Where the piston rod of an air gripper leaves the cylinder it needs a bearing and a seal, and the spring around it needs centring. One part does all three. Heights are from the cylinder floor, in mm.

- Floor: 6.5 thick, with a 13 H7 hole right through.
- Rod: 9.96, hardened and ground, strokes 10 at 200 mm/s. When it is up, its full diameter starts 5.4 below the floor's top face.
- Seal: O-ring 10 x 2, above the floor.
- Coil spring: 18.7 inside, stands on the floor.
- Below: a plate on the rod rises to 7 under the floor's top face.
- Above: the piston comes down to 15.5 within the spring.
- Side load from the rod: up to 1,030 N, when it is up. Air above the floor: 8 bar.
- Aluminium housing, 5 to 60 °C; the part must stay fast and tight.
- Quantity: 1,000 a year.

A hardened rod with side load wants a bronze bearing. Phosphor bronze is turned in one chucking, so bore, spigot and seal groove share an axis.

The spigot is 13.04 mm, a press fit in the 13 H7 hole, and fills the whole 6.5 mm floor without reaching the plate below. It is wetted with sealant before it is pressed in: the O-ring seals only the rod, and a dry press fit can leak air along its turning marks. The 10 mm bore runs on into the collar, which gives 7.4 mm of bearing. With the rod up, 6.6 mm of it carries: 1,030 / (10 x 6.6) = 16 MPa.

The collar is 18 mm across and 5 high. It centres the spring with 0.35 mm a side, and air pressure pushes it onto the floor. Its groove, 13.4 mm across and 2.6 wide, squeezes the 2 mm O-ring by 14% on the rod. The lip above is bored to 10.2 mm, so it stays clear of the rod and only holds the seal in.

The part in CadQuery (millimetres):

```python
"""Rod bush. Guides the rod, holds its seal and centres the spring. The origin is on the cylinder floor."""

import cadquery as cq

LEAD_IN = 0.3
FLOOR_Z = 41.5
GLAND_D = 13
POCKET_Z = 35
ROD_D = 10
ROD_BUSH_SPIGOT, ROD_BUSH_D, ROD_BUSH_H = FLOOR_Z - POCKET_Z, 18, 5
SPIGOT_D = GLAND_D + 0.04  # 13 s7
ROD_GROOVE_D, ROD_GROOVE_W, ROD_GROOVE_H, ROD_LIP_D = 13.4, 2.6, 1.2, 10.2

bush = (
    cq.Workplane("XY")
    .circle(ROD_BUSH_D / 2)
    .extrude(ROD_BUSH_H)
    .union(cq.Workplane("XY").circle(SPIGOT_D / 2).extrude(-ROD_BUSH_SPIGOT))
    .faces(">Z")
    .workplane()
    .hole(ROD_D)
)

# Seal groove, and the lip above it, which stays clear of the rod
seal = cq.Workplane("XY", origin=(0, 0, ROD_GROOVE_H))
bush = bush.cut(seal.circle(ROD_GROOVE_D / 2).extrude(ROD_GROOVE_W))
bush = bush.cut(seal.circle(ROD_LIP_D / 2).extrude(ROD_BUSH_H))

result = bush.faces("<Z or >Z").edges().chamfer(LEAD_IN)
```
